This part closes the 77 mm wide back of a servo actuator to IP54 and supports a turning cable tube. It slips over a 72.92 mm spigot, 10 mm long with an O-ring; from the shoulder there, rearward, a 61 mm circuit board ends at 25.2 mm, its plug and screw heads within 29.3 mm radius at 28.1, and the motor shaft at 26.5. The tube, 19 mm across and turning at up to 59 rpm, ends at 35; it needs a 3 mm long bush of 23.05 mm and a 27 x 4 mm seal. Three M3 threads on 66 mm, from 60°, begin at 10. A 5.6 mm lead leaves at radius 32 and 10°, a 6 mm lead at radius 28.5 and -15°, each in a rubber bush whose 9.5 mm collar is 3.6 mm long, squeezed by a 2 mm clamp plate with M2.5 screws at radius 34 and ±30°. The case must stay earthed. 1,000 a year.

Tube support, seal and spigot must line up, so the cover is turned: aluminium 6061-T6, bored from a slug. It is painted, with the seats and the joint rim masked, because the earth passes through that bare rim.

The side wall is 2 mm. The end wall is 4 mm where the board's plug needs room and 7 mm under the three countersunk screws, which leaves depth for an O-ring under each head.

Round the tube a 31 mm boss stands 2 mm out at the rear, level with the lead clamp. It takes the seal from behind, and in front of that the bush, pressed by 0.05 against a 21 mm stop, so both line up in one stepped bore.

Each lead has a 6.4 mm hole with a seat 9.5 mm wide and 3 deep, in which the clamp squeezes the rubber bush. The clamp's M2.5 threads are blind, so no water gets in by them.

The model, in CadQuery:

```python
"""Rear cover, built about Z. The spigot's shoulder lies at z = -58; the rear looks toward -Z and the actuator's output toward +Z.

Angles count from +X toward +Y.
"""

from math import cos, radians, sin
import cadquery as cq


class Holes:
    def __init__(self, circle, angles):
        self.circle = circle
        self.angles = angles


def evenly(count, first=0.0):
    return [first + 360 * k / count for k in range(count)]


def R(radius):
    """Marks a corner of a section as rounded; a plain number there is a chamfer."""
    return -radius


BODY_D = 77
BAND_END = -58
COVER_END = -91
CLAMP_T = 2
EDGE, LEAD_IN, MOUTH = 0.3, 0.5, 0.2
PITCH = {2: 0.4, 2.5: 0.45, 3: 0.5}
CLEAR = {2: 2.4, 2.5: 2.9, 3: 3.4}
SINK = 2.24
GLAND_DEPTH = 0.75
TUBE_BUSH_D = 23
TUBE_BUSH_L = 3
SEAL_W = 4
TUBE_SEAL_D = 27
SPIGOT_D = 73
COVER_WALL = 4
COVER_RIM, COVER_RIM_Z, COVER_BOSS, COVER_BOSS_Z, BUSH_STOP = 60, -84, 31, -85.5, 21  # the end wall is thicker under the screws and round the tube
COVER_INSIDE, COVER_NOSE = COVER_END + COVER_WALL, COVER_END - CLAMP_T  # the boss for bush and seal ends level with the lead clamp
PLATE_SCREWS = Holes(66, evenly(4, 45))
COVER_SCREWS = Holes(PLATE_SCREWS.circle, evenly(3, 60))
SCREW_GLAND, SCREW_GLAND_DEPTH = 3 + 2 * GLAND_DEPTH, 3  # an O-ring under each of their heads
LEAD_ANGLE = 10
MOTOR_LEAD, ENCODER_LEAD = Holes(64, [LEAD_ANGLE]), Holes(57, [-15])
LEAD_HOLE = 6.4
BUSH_D = 9.5
BUSH_SEAT = 3
CLAMP_SCREWS, CLAMP_THREAD = Holes(68, [30, -30]), 3.8
TUBE_BUSH_Z = COVER_NOSE + SEAL_W
COVER = [
    (SPIGOT_D, BAND_END, LEAD_IN), (BODY_D, BAND_END, MOUTH), (BODY_D, COVER_END, R(0.5)), (COVER_BOSS, COVER_END), (COVER_BOSS, COVER_NOSE, EDGE),
    (TUBE_SEAL_D, COVER_NOSE, EDGE), (TUBE_SEAL_D, TUBE_BUSH_Z), (TUBE_BUSH_D, TUBE_BUSH_Z, EDGE), (TUBE_BUSH_D, TUBE_BUSH_Z + TUBE_BUSH_L),
    (BUSH_STOP, TUBE_BUSH_Z + TUBE_BUSH_L), (BUSH_STOP, COVER_BOSS_Z), (COVER_RIM, COVER_BOSS_Z), (COVER_RIM, COVER_RIM_Z, EDGE), (SPIGOT_D, COVER_RIM_Z, R(1))]


def half_section(corners):
    points = [(d / 2, z) for d, z, *_ in corners]
    sketch = cq.Sketch().polygon(points + points[:1])
    for d, z, size in (c for c in corners if len(c) == 3):
        corner = sketch.reset().vertices(cq.selectors.NearestToPointSelector((d / 2, z, 0)))
        if size > 0:
            sketch = corner.chamfer(size)
        else:
            sketch = corner.fillet(-size)
    return sketch.reset()


def polar(radius, angle):
    return radius * cos(radians(angle)), radius * sin(radians(angle))


def on_back(holes):
    """Places on the rear face, whose local y runs toward -Y."""
    return [polar(holes.circle / 2, -a) for a in holes.angles]


def drill_depth(size, thread):
    """Depth of the core hole under a blind thread."""
    return thread + 3 * PITCH[size]


back = cq.Workplane(cq.Plane(origin=(0, 0, COVER_END), xDir=(1, 0, 0), normal=(0, 0, -1)))

recess = (
    cq.Workplane("XY", origin=(0, 0, COVER_INSIDE))
    .circle(COVER_RIM / 2)
    .circle(COVER_BOSS / 2)
    .extrude(COVER_BOSS_Z - COVER_INSIDE)
)

result = (
    cq.Workplane("XZ")
    .placeSketch(half_section(COVER))
    .revolve(360, (0, 0, 0), (0, 1, 0))
    .cut(recess)
    .copyWorkplane(back)
    .pushPoints(on_back(COVER_SCREWS))
    .cskHole(CLEAR[3], 3 * SINK, 90)
    .pushPoints(on_back(COVER_SCREWS))
    .hole(SCREW_GLAND, SCREW_GLAND_DEPTH)
    .pushPoints(on_back(MOTOR_LEAD) + on_back(ENCODER_LEAD))
    .cboreHole(LEAD_HOLE, BUSH_D, BUSH_SEAT)
    .pushPoints(on_back(CLAMP_SCREWS))
    .hole(2.5, CLAMP_THREAD)
    .pushPoints(on_back(CLAMP_SCREWS))
    .hole(2.5 - PITCH[2.5], drill_depth(2.5, CLAMP_THREAD))
)
```
